A removable cover closes the front of a survey drone's body over its electronics and an instrument tray. Take the front end of the lower shell's rim as datum. The rim is 72 mm wide there, widens to 240 mm at 325 mm and stays so to the end at 645 mm, where the body's fixed sides, 120 mm high, and a hatch on top of them carry on the outline to a height of 194 mm. Threaded lugs for M4 stand inside both walls at 402 and 535 mm, 81.5 mm above the rim. The tray's top is 125 mm above the rim, from 438 to 628 mm, and needs 80 mm of height in its middle. A 20 mm air tube enters from the front, its axis 143 mm up. Warm air leaves to port through a duct with a mouth 112 mm long, centred at 496 mm, 5 to 30 mm above the rim. At 30 m/s suction lifts the cover with about 80 N. Fifty a year are made.

Spread over the hood's plan, the eighty newtons centre about 350 mm from the front, ahead of all four screws. The front pair then takes up to 80 × (535 − 350) / 133 = 111 N, or 56 N a screw. On 4 × 1.2 mm of wall that is 12 MPa, against some 40 MPa for ASA, so stiffness and weight decide, not strength. I form the hood from ASA with a 1.2 mm wall. The sides lean in by 1.5° so that it leaves its mould, and the full section has 62 mm corners, which keep the sheet from thinning sharply.

The roof rises to 226 mm near the rear to clear the instruments, then drops to the hatch's 194 mm. Both ends stay open, since the neighbours close them.

The rest is drilled: four 4.5 mm holes for the M4 screws, a 20.2 mm hole for the air tube, and sixteen 10 mm outlets in two rows on the port side. Many small holes pass the air, 16 × 79 = 1,260 mm², and leave the wall stiffer than one slot would.

CAD program (FreeCAD, mm):

```python
"""Hood. X points to port, Y aft, Z up; the origin lies in the plane of the rim, 1005 mm behind its front end.
Z_SPLIT is the rim's height above the ground; the other heights named _Z and _TOP count from the ground too."""

import math
import FreeCAD as App
import Part
from FreeCAD import Vector

POD_WALL = 1.2
DRAFT = 1.5
SEAM = 0.08
LEAN = math.tan(math.radians(DRAFT))
Z_SPLIT = 285
POD_W = 120
POD_NOSE = -1005
POD_FULL = -680
HOOD_END = -360
HUMP_R = 62
NOSE_PLAN = ((POD_NOSE, 36), (-960, 66), (-890, 96), (-830, 110), (-760, 118), (POD_FULL, POD_W))
HOOD = (tuple((*plan, h, r) for plan, h, r in zip(NOSE_PLAN, (34, 54, 108, 163, 200, 214), (22, 38, 56, HUMP_R, HUMP_R, HUMP_R))),
        ((-640, POD_W, 214), (-402, POD_W, 226), (HOOD_END, POD_W, 194)))
SPAR_Z = 295
SPAR = 45
SPAR_TOP = SPAR_Z + SPAR / 2
LONGERON_H = 40
LONGERON_TOP = SPAR_TOP + LONGERON_H
OUTLET_Y = -509
OUTLET_Z = (296, 309)
OUTLET_D = 10
OUTLET_PITCH = 13.5
OUTLET_COUNT = 8
HOOD_LUGS = (-603, -470)
HOOD_SCREW_Z = LONGERON_TOP + 9
INLET_Z = 428


def steps(a, b, count):
    return [a + (b - a) * (k / count) for k in range(count + 1)]


def pairwise(rows):
    return list(zip(rows, rows[1:]))


def through(rows, x):
    """The row at x, on curves that pass through all rows and never overshoot them."""
    rates = [[(v - u) / (b[0] - a[0]) for u, v in zip(a, b)] for a, b in pairwise(rows)]
    slopes = [rates[0], *([2 * p * q / (p + q) if p * q > 0 else 0 for p, q in zip(a, b)] for a, b in pairwise(rates)), rates[-1]]
    k = min(max(sum(r[0] <= x for r in rows) - 1, 0), len(rows) - 2)
    h = rows[k + 1][0] - rows[k][0]
    t = (x - rows[k][0]) / h
    return [(1 + 2 * t) * (1 - t) ** 2 * a + t * (1 - t) ** 2 * h * p + t * t * (3 - 2 * t) * b + t * t * (t - 1) * h * q
            for a, b, p, q in zip(rows[k], rows[k + 1], slopes[k], slopes[k + 1])][1:]


def rod(a, b, d):
    return Part.makeCylinder(d / 2, (b - a).Length, a, b - a)


def hull_row(shape, y, inset=0.0):
    """Half width, height and corner radius at y; inset is square to the skin."""
    nose, run = shape

    def outside(y):
        if y >= nose[-1][0]:
            pairs = pairwise([nose[-1], *run])
            a, b = next((p for p in pairs if y <= p[1][0]), pairs[-1])
            return [*(u + (v - u) * (y - a[0]) / (b[0] - a[0]) for u, v in zip(a[1:3], b[1:3])), nose[-1][3]]
        return through(nose, y)

    w, h, r = outside(y)
    if not inset:
        return w, h, r
    if y == nose[-1][0]:
        return round(w - inset, 2), round(h - inset, 2), r - inset
    near = [(outside(y + inset * math.sin(t)), inset * math.cos(t)) for t in steps(-1.5, 1.5, 60)]
    wi, hi = (round(min(row[i] - d for row, d in near), 2) for i in (0, 1))
    return wi, hi, min(r - inset, 0.9 * wi, 0.95 * hi) if y < nose[-1][0] else r - inset


def hull_points(y, w, h, r, past=0.0):
    """The foot and the start, middle and end of the rounded corner, to port and to starboard."""
    x = w - LEAN * h - r * math.tan(math.radians(45 - DRAFT / 2))
    port = [Vector(w + LEAN * past, y, -past)]
    for angle in (DRAFT, 45 + DRAFT / 2, 90):
        t = math.radians(angle)
        port.append(Vector(x + r * math.cos(t), y, h - r + r * math.sin(t)))
    return port, [Vector(-p.x, p.y, p.z) for p in port]


def hull_wire(port, starboard):
    p, s = port, starboard
    return Part.Wire([
        Part.makeLine(p[0], p[1]),
        Part.Arc(p[1], p[2], p[3]).toShape(),
        Part.makeLine(p[3], s[3]),
        Part.Arc(s[3], s[2], s[1]).toShape(),
        Part.makeLine(s[1], s[0]),
        Part.makeLine(s[0], p[0]),
    ])


def hull(shape, wall=0.0, past=0.0):
    """The solid half of a hull, or the room inside a wall; it runs on by past beyond the parting and the open ends."""
    nose, run = shape
    first, full = nose[0][0], nose[-1][0]
    kinks = [full, *(r[0] - wall * 0.35 * (r[0] == run[1][0]) for r in run[:-1]), run[-1][0] + past]
    ends = [hull_points(y, *hull_row(shape, y, wall)[:2], nose[-1][3] - wall, past) for y in kinks]
    wires = [hull_wire(*end) for end in ends]

    # the top and its rounded corners, bay by bay
    bays = [Part.Face(wires[0]).extrude(Vector(0, kinks[1] - kinks[0], 0)), Part.makeLoft(wires[1:], True, True)]
    faces = [f for bay in bays for f in bay.Faces if f.BoundBox.ZMin > 10]

    # each side is one plane over all bays
    for flank in zip(*ends):
        outline = [flank[0][0], *(points[1] for points in flank), flank[-1][0], flank[0][0]]
        faces.append(Part.Face(Part.makePolygon(outline)))
    (p0, s0), (p1, s1) = ends[0], ends[-1]
    faces.append(Part.Face(Part.makePolygon([p0[0], p1[0], s1[0], s0[0], p0[0]])))
    faces += [Part.Face(wires[0]), Part.Face(wires[-1])]
    skin = Part.makeCompound(faces)
    skin.sewShape()
    body = Part.makeSolid(skin.Shells[0])

    stations = [hull_wire(*hull_points(y, *hull_row(shape, y, wall), past)) for y in steps(first - past, full, 10)]
    return body.fuse(Part.makeLoft(stations, True, False, False, 8)).Solids[0]


def pod_side_at(y, z, s=1):
    """A place on the pod's leaning side and the direction outward."""
    outward = Vector(s, 0, LEAN)
    outward.normalize()
    return Vector(s * (POD_W - (z - Z_SPLIT) * LEAN), y, z - Z_SPLIT), outward


HOOD_SCREW_AT = [pod_side_at(y, HOOD_SCREW_Z, s) for s in (1, -1) for y in HOOD_LUGS]
OUTLET_AT = [pod_side_at(OUTLET_Y + OUTLET_PITCH * (k - (OUTLET_COUNT - 1) / 2), z) for z in OUTLET_Z for k in range(OUTLET_COUNT)]
INLET_Y, INLET_D, INLET_L = -911, 20, 110

hood = hull(HOOD).cut(hull(HOOD, POD_WALL, 1))
hood = hood.cut(Part.makeBox(400, 800, 2 * SEAM, Vector(-200, -1100, -SEAM)))

holes = [rod(p - n * 6, p + n * 3, 4.5) for p, n in HOOD_SCREW_AT]
holes += [rod(p - n * 6, p + n * 3, OUTLET_D) for p, n in OUTLET_AT]
holes.append(rod(Vector(0, INLET_Y, INLET_Z - Z_SPLIT), Vector(0, INLET_Y + INLET_L + 10, INLET_Z - Z_SPLIT), INLET_D + 0.2))
hood = hood.cut(holes)

result = hood
Part.show(result)
```
